At 1.6 million a year, this rolling element runs between two straight conical raceways at 20.4° and 28.8° to a bearing's axis, both meeting at one apex, with the inner one usable from 56.2 to 67.1 mm from it. The raceways squeeze the element away from the apex against a hard guiding rib, whose face rises outward at 21.8° to a plane square to the axis, through a point at 26.0 mm radius and 63.25 mm axially from the apex, and is usable from 25.3 to 26.7 mm radius; at the other end a small rib stands square to the element's own axis, 55.1 mm from the apex, and must not be touched in service. The worst load is 18 kN across the raceways and 2.7 kN on the guiding rib, in oil at 100 °C.

The raceways include 8.4°, so the roller tapers 4.2° a side. It is 13 mm long, which clears the small rib by 0.3 mm.

Its large end is a sphere of R55. That touches the rib in the middle of its usable face, 2.7 mm from the roller's axis, and leaves a wedge for oil. A recess 4 mm across lies inside this contact and reduces the area to be ground.

On straight raceways a straight flank would press hardest at its ends. Only the middle 4.6 mm is therefore straight; R170 arcs drop 0.03 mm toward either end. Corners of R1.3 and R0.7 end the flank where the inner raceway ends.

The material is 100Cr6, hardened for the contact load. At 1.6 million a year the blank is cold-headed from wire. Only the flank and the large end are ground; the flat small end touches nothing in service and stays as headed.

The model, in FreeCAD:

```python
"""Roller. The large end is at z = 0. As headed, it has stock on that end and on the taper."""

from math import radians, sqrt, tan

import FreeCAD as App
import Part
from FreeCAD import Vector

ROLLER_L = 13
TAPER = 4.2  # half the included angle
REACH = 68.4  # from the apex to the large end
LARGE_CORNER_R, SMALL_CORNER_R = 1.3, 0.7  # the flank ends where the inner raceway does
STRAIGHT_FROM, STRAIGHT_TO = 4.6, 9.2  # the middle of the flank, from the large end
CROWN_R = 170  # on either side of it the flank falls away by 0.03, which unloads the edges of the tracks
END_R = 55  # sphere of the large end
RECESS_D, RECESS_DEPTH = 4, 0.5  # in the large end


def roller_r(z):
    """Radius of a roller, z from its large end."""
    return (REACH - z) * tan(radians(TAPER))


def flank(z, stock=0):
    """The point on a roller's crowned flank, z from its large end."""
    beyond = max(STRAIGHT_FROM - z, 0, z - STRAIGHT_TO)
    return Vector(roller_r(z) - beyond**2 / (2 * CROWN_R) + stock, 0, z)


def crown(tangent_at, inward, through):
    """Centre and radius of the arc that leaves the straight flank and passes through a point."""
    chord = through - tangent_at
    radius = chord.dot(chord) / (2 * chord.dot(inward))
    return tangent_at + inward * radius, radius


def on_circle(centre, radius, towards):
    """The point of a circle in the direction of another point."""
    return centre + (towards - centre).normalize() * radius


def arc(centre, radius, p, q):
    """The short arc from p to q."""
    return Part.Arc(p, on_circle(centre, radius, (p + q) * 0.5), q).toShape()


def line(p, q):
    return Part.LineSegment(p, q).toShape()


stock = 0

large, small = flank(-1, stock), flank(ROLLER_L, stock)
floor = Vector(RECESS_D / 2 - RECESS_DEPTH, 0, RECESS_DEPTH)
start = flank(STRAIGHT_FROM, stock)
end = flank(STRAIGHT_TO, stock)
along = (end - start).normalize()
inward = Vector(-along.z, 0, along.x)
large_c, large_r = crown(start, inward, large)
small_c, small_r = crown(end, inward, small)

# sphere of the large end, and where the 45 degree wall of the recess meets it
end_c, end_r = Vector(0, 0, END_R), END_R + stock
reach = RECESS_D / 2 + END_R
rim_z = (reach - sqrt(reach**2 - 2 * ((RECESS_D / 2) ** 2 + END_R**2 - end_r**2))) / 2
rim = Vector(RECESS_D / 2 - rim_z, 0, rim_z)

# large corner, between the flank and the sphere
corner_r = LARGE_CORNER_R + stock
a, b = large_r - corner_r, end_r - corner_r
between = end_c - large_c
distance = between.Length
between.normalize()
foot = (a**2 - b**2 + distance**2) / (2 * distance)
corner_c = large_c + between * foot + Vector(between.z, 0, -between.x) * sqrt(a**2 - foot**2)
corner_end = on_circle(end_c, end_r, corner_c)
corner_flank = on_circle(large_c, large_r, corner_c)

# small corner, between the flank and the flat end
tip_r = SMALL_CORNER_R + stock
tip_z = ROLLER_L - tip_r
tip_x = small_c.x + sqrt((small_r - tip_r) ** 2 - (tip_z - small_c.z) ** 2)
tip_c = Vector(tip_x, 0, tip_z)
tip_flank = on_circle(small_c, small_r, tip_c)
tip_end = Vector(tip_x, 0, ROLLER_L)

top, bottom = Vector(0, 0, ROLLER_L), Vector(0, 0, RECESS_DEPTH)
outline = Part.Wire(
    [
        line(start, end),
        arc(small_c, small_r, end, tip_flank),
        arc(tip_c, tip_r, tip_flank, tip_end),
        line(tip_end, top),
        line(top, bottom),
        line(bottom, floor),
        line(floor, rim),
        arc(end_c, end_r, rim, corner_end),
        arc(corner_c, corner_r, corner_end, corner_flank),
        arc(large_c, large_r, corner_flank, start),
    ]
)

section = Part.Face(outline)

result = section.revolve(Vector(0, 0, 0), Vector(0, 0, 1), 360)
Part.show(result)
```
